The part houses a micro servo's gears, holds its output bearing and carries its mounting tabs. Take x from the output axis and z from the servo's base. It meets a 29.2 x 11.7 mm case at z 18.2, whose middle lies at x -4.6, and may be no wider than 12 mm. A lip on that case, 27.3 x 9.8 mm outside and broken at the screws, rises 0.6 mm into this part. The bearing, 8 mm outside and 2 wide, sits at z 29.1 to 31.1 and carries 84 N; a horn turns above z 32. A 1.2 mm gear pin at x -6.0 ends at z 28.9 and pushes with 51 N; gears up to 9.9 mm across turn on both axes, up to z 27 on the output and z 23.7 on the pin, where a 3.2 mm pinion goes on to z 27.2. The motor's pinion, also 3.2 mm across, turns at x -11.85 up to z 20.6. A 1.5 mm peg on the output, centred at z 27.8 and reaching 4.9 mm out, must stop 90° either side of +x. The tabs lie at z 20.2 to 22, 40.4 mm over both, for M2 screws 35 mm apart. Four 1.4 mm case screws arrive from below on a 26.5 x 9 mm pattern. Yearly need: 50,000.

Bearing and gear pin both need seats here, so a single moulding in glass-filled nylon fixes their distance, with the core forming everything inside.

- **Gear room:** 10.4 mm reliefs clear the 9.9 mm gears and leave 0.8 mm of side wall within the 12 mm limit.
- **Bearing:** the seat is 8.1 mm with eight crush ribs on a 7.85 mm circle, which centre the ring without a machined bore. A lip with a 7 mm opening holds it from above.
- **Gear pin:** its boss hangs down to z 27.3, 0.1 mm over the gear. The straight seat is 1.3 mm deep: 51 / (1.2 x 1.3) = 33 MPa.
- **Stops:** half a ring hangs below the bearing's seat. Its ends lie half a peg's width behind the axis, so the peg stops at 90° each way.
- **Tabs:** 2.2 mm holes, open to the ends.
- **Screws:** 1.2 mm pilots, 5.8 mm deep, in which they form their threads.

The model, in CadQuery:

```python
"""Top case. Here x runs from the case's middle, so the output axis lies at x 4.6; z runs from the servo's base."""

import math
import cadquery as cq

MODULE = 0.3
BACKLASH = 0.08  # in a mesh: room for the scatter of the moulded seats, and for the gears' runout
STAGE_4 = (MODULE, 8, 32, BACKLASH)
OUTPUT_X = 4.6
PIN_X = OUTPUT_X - STAGE_4[0] * (STAGE_4[1] + STAGE_4[2]) / 2
CASE_L, CASE_W, CASE_R = 29.5, 12, 1.2
WALL = 1
DRAFT = 0.5
EDGE_R = 0.4
ROOT_R = 0.3
DECK_Z = 18.2
TOP_Z = 26
SLOPE_X, SLOPE_DROP = -8, 0.8  # the roof falls toward the motor end
HUMP_D, HUMP_Z = 10, 29.7
BOSS_D, BOSS_TOP_D, BOSS_Z = 12.8, 11.6, 31.6
TAB_Z, TAB_T, TAB_SPAN = 20.2, 1.8, 40.4
TAB_HOLE, TAB_PITCH, TAB_MOUTH = 2.2, 35, 1.3  # for M2 screws
FIT = 0.1  # a side, between mouldings
GEAR_ROOM_D = 10.4  # reliefs in the side walls
SCREW_PITCH_X, SCREW_PITCH_Y = 26.5, 9
SCREW_CLEAR, SCREW_PILOT, SCREW_PILOT_DEPTH, POST_R = 1.6, 1.2, 5.8, 1.7
FLOAT = 0.1  # end play of each gear
PIN_D = 1.2
WHEEL_3_Z = 22.1
PINION_3_L = 5.1
BREAK, LEAD_IN = 0.1, 0.3  # how far the crush ribs end short of the lead-in, and the depth of the seats' lead-ins
PIN_Z, PIN_L, PIN_BOSS_D = 16.9, 12, 2.9
STOP_Z = WHEEL_3_Z + PINION_3_L + FLOAT  # underside of the upper pin boss and of the stops
BEARING_W = 2
BEARING_Z = 29.1
BEARING_LIP_D = 7
BEARING_SEAT_D, BEARING_MOUTH_D = 8.1, 8.4
GRIP_RIBS, GRIP_D, GRIP_RIB_R, GRIP_TAPER = 8, 7.85, 0.3, 2.5  # crush ribs in the seat, on this circle at their roots
PEG_D = 1.5


def level(z, x=0):
    return cq.Workplane("XY", origin=(x, 0, z))


def underside(z, x=0):
    """A workplane that looks down; its y runs against the piece's."""
    return cq.Workplane(cq.Plane(origin=(x, 0, z), xDir=(1, 0, 0), normal=(0, 0, -1)))


def lean(height):
    """What the draft takes off a wall of this height."""
    return height * math.tan(math.radians(DRAFT))


def rounded(length, width, radius):
    return cq.Sketch().rect(length, width).vertices().fillet(radius)


def roof_wedge(z):
    """What the slope takes off a roof at height z."""
    fall = SLOPE_DROP / (CASE_L / 2 + SLOPE_X)
    return (
        cq.Workplane("XZ")
        .polyline([(SLOPE_X + 1, z + fall), (-CASE_L, z + fall), (-CASE_L, z - fall * (CASE_L + SLOPE_X))])
        .close()
        .extrude(CASE_W, both=True)
    )


def roof_rim(body, z):
    """The edges round a roof, without the crease where its slope begins."""
    return body.edges().filter(
        lambda e: e.BoundingBox().zmin > z - 2 * SLOPE_DROP and abs(e.Center().x - SLOPE_X) > 0.1
    )


def top_case_room():
    """The gear room inside the top case"""
    room = (
        level(DECK_Z)
        .rect(CASE_L - 2 * WALL, CASE_W - 2 * WALL)
        .extrude(TOP_Z - WALL - DECK_Z, taper=DRAFT)
        .cut(roof_wedge(TOP_Z - WALL))
    )
    room = roof_rim(room, TOP_Z - WALL).fillet(ROOT_R)
    posts = (
        underside(TOP_Z)
        .rarray(SCREW_PITCH_X, SCREW_PITCH_Y, 2, 2)
        .circle(POST_R)
        .extrude(TOP_Z - DECK_Z, taper=DRAFT)
    )
    room = room.cut(posts)
    for x, d, z0, z1 in (
        (PIN_X, GEAR_ROOM_D, DECK_Z, TOP_Z - WALL),
        (OUTPUT_X, GEAR_ROOM_D, DECK_Z, BEARING_Z),
        (PIN_X, HUMP_D - 2 * WALL, TOP_Z - WALL, HUMP_Z - WALL),
    ):
        room = room.union(level(z0, x).circle(d / 2).extrude(z1 - z0, taper=DRAFT))
    # Seat for the MR85 bearing, under a lip
    bearing_seat = (
        cq.Workplane("XZ", origin=(OUTPUT_X, 0, 0))
        .polyline([
            (0, BEARING_Z),
            (BEARING_MOUTH_D / 2, BEARING_Z),
            (BEARING_SEAT_D / 2, BEARING_Z + LEAD_IN),
            (BEARING_SEAT_D / 2, BEARING_Z + BEARING_W),
            (0, BEARING_Z + BEARING_W),
        ])
        .close()
        .revolve(360, (0, 0, 0), (0, 1, 0))
    )
    room = room.union(bearing_seat)
    # Half a ring hangs below the bearing seat: its ends stop the peg at 90 degrees each way.
    stop_h = HUMP_Z - STOP_Z
    stops = (
        level(STOP_Z, OUTPUT_X)
        .circle(GEAR_ROOM_D / 2 + FIT)
        .circle(BEARING_SEAT_D / 2)
        .extrude(stop_h)
        .cut(level(STOP_Z, OUTPUT_X - PEG_D / 2).box(CASE_W, CASE_W, stop_h, centered=(False, True, False)))
        .union(level(STOP_Z, PIN_X).circle(PIN_BOSS_D / 2).extrude(stop_h))
    )
    lead_in = cq.Solid.makeCone(BEARING_MOUTH_D / 2, BEARING_SEAT_D / 2, LEAD_IN, pnt=cq.Vector(OUTPUT_X, 0, STOP_Z))
    room = room.cut(stops).union(cq.Workplane(obj=lead_in))
    ribs = (
        underside(BEARING_Z + BEARING_W, OUTPUT_X)
        .polarArray(GRIP_D / 2 + GRIP_RIB_R, 180 / GRIP_RIBS, 360, GRIP_RIBS)
        .circle(GRIP_RIB_R)
        .extrude(BEARING_W - LEAD_IN - BREAK, taper=GRIP_TAPER)
    )
    return room.cut(ribs)


flat_y = CASE_W / 2 - lean(BOSS_Z - TAB_Z)
room = top_case_room()
case = (
    level(TAB_Z)
    .placeSketch(rounded(CASE_L, CASE_W, CASE_R))
    .extrude(TOP_Z - TAB_Z, taper=DRAFT)
    .cut(roof_wedge(TOP_Z))
)
case = roof_rim(case, TOP_Z).fillet(EDGE_R)

# Output boss, flattened where it would stand over the sides, and the hump over the gear pin
boss = (
    cq.Workplane("XZ", origin=(OUTPUT_X, 0, 0))
    .polyline([
        (0, TOP_Z - WALL),
        (BOSS_D / 2, TOP_Z - WALL),
        (BOSS_D / 2 - lean(HUMP_Z - TOP_Z + WALL), HUMP_Z),
        (BOSS_TOP_D / 2, BOSS_Z),
        (0, BOSS_Z),
    ])
    .close()
    .revolve(360, (0, 0, 0), (0, 1, 0))
    .faces(">Z")
    .edges()
    .fillet(EDGE_R)
)
sides = (
    cq.Workplane("YZ")
    .polyline([(-CASE_W / 2, TAB_Z), (CASE_W / 2, TAB_Z), (flat_y, BOSS_Z), (-flat_y, BOSS_Z)])
    .close()
    .extrude(CASE_L, both=True)
)
hump = (
    level(TOP_Z, PIN_X)
    .circle(HUMP_D / 2)
    .extrude(HUMP_Z - TOP_Z, taper=DRAFT)
    .faces(">Z")
    .edges()
    .fillet(EDGE_R)
)
case = case.union(boss).intersect(sides).union(hump)

# Skirt and mounting tabs
skirt = level(DECK_Z).placeSketch(rounded(CASE_L, CASE_W, CASE_R)).extrude(TAB_Z - DECK_Z)
tabs = level(TAB_Z).placeSketch(rounded(TAB_SPAN, CASE_W, CASE_R / 2)).extrude(TAB_T, taper=DRAFT)
tab_holes = level(TAB_Z).pushPoints([(-TAB_PITCH / 2, 0), (TAB_PITCH / 2, 0)]).circle(TAB_HOLE / 2).extrude(TAB_T)
tab_mouths = (
    level(TAB_Z)
    .pushPoints([(-TAB_SPAN / 2, 0), (TAB_SPAN / 2, 0)])
    .rect(TAB_SPAN - TAB_PITCH, TAB_MOUTH)
    .extrude(TAB_T)
)
case = case.union(skirt).union(tabs).cut(tab_holes).cut(tab_mouths).cut(room)

# The output's way out, the gear pin's seat and the screws' pilots
case = case.cut(level(BOSS_Z, OUTPUT_X).circle(BEARING_LIP_D / 2).extrude(-WALL))
case = (
    case.copyWorkplane(underside(STOP_Z))
    .pushPoints([(PIN_X, 0)])
    .cskHole(PIN_D, PIN_D + 2 * LEAD_IN * math.tan(math.radians(30)), 60, PIN_Z + PIN_L - STOP_Z)
)
case = (
    case.copyWorkplane(underside(DECK_Z))
    .rarray(SCREW_PITCH_X, SCREW_PITCH_Y, 2, 2)
    .cskHole(SCREW_PILOT, SCREW_CLEAR, 40, SCREW_PILOT_DEPTH)
)

result = case
```
